- Takes the push of a servo's horn and passes it to two lift arms, which raise a probe carriage behind their pivot.
- Datum: the arms' pivot axis; distances run forward from it, and sideways from the middle.
- Arms: 3 mm plates with inner faces 50 mm apart, reaching 40 mm forward. They can be drilled.
- Horn: plastic, 3 mm thick, rounded tip. It lands 26 to 29 mm ahead of the pivot and slides sideways over the top as it turns, from 1 mm right to 10 mm left of the middle.
- Load: about 28 N when lifting, 113 N if the servo stalls as it starts, and several times that if it jams near the end of its stroke.
- Room: springs round the pivot reach 6.2 mm forward.
- Spray, 0 to 40 °C. 40 a year.

The horn slides across the middle, so the plate needs a flat, unbroken top and must tie both arms together. A bar of 6061, 50 × 23 × 6 mm, milled from a block, does both. It lies from 16 to 39 mm ahead of the pivot, well round the horn's track and clear of the springs.

A stall bends it with 113 × 50 / 4 = 1,410 N mm. The section modulus is 23 × 6² / 6 = 138 mm³, so the stress is 10 MPa, and a jam at several times that load is still harmless. Strength would allow a thinner plate. The screws set the 6 mm: each end has two M3 threads, 8 mm deep, and they need the 1.5 mm of metal that is left above and below.

Two screws an end, 13 mm apart, stop the plate from turning between the arms, which a single one would not.

CAD program (CadQuery, mm):

```python
"""Rocker plate. The horn presses on its top.

The pivot axis lies at y = 0, and forward is -y. z = 0 is the middle of the plate's thickness, 2.3 mm above that axis.
"""

import cadquery as cq

SIDES = (-1, 1)
PITCH = {3: 0.5}
ARM_X = 25
ROCKER_FRONT, ROCKER_L, ROCKER_T, ROCKER_SCREWS = -39, 23, 6, (-34, -21)


def tapped(side, points, size, depth):
    """A blind thread, and its tap drill two pitches further."""
    face = cq.Workplane("YZ", origin=(side * ARM_X, 0, 0))
    thread = face.pushPoints(points).circle(size / 2).extrude(-side * depth)
    drill = face.pushPoints(points).circle(tap_drill(size) / 2).extrude(-side * (depth + 2 * PITCH[size]))
    return thread.union(drill)


def tap_drill(size):
    return round((size - PITCH[size]) * 20) / 20


plate = cq.Workplane("XY").box(2 * ARM_X, ROCKER_L, ROCKER_T).translate((0, ROCKER_FRONT + ROCKER_L / 2, 0))
for s in SIDES:
    plate = plate.cut(tapped(s, [(y, 0) for y in ROCKER_SCREWS], 3, 8))

result = plate
```
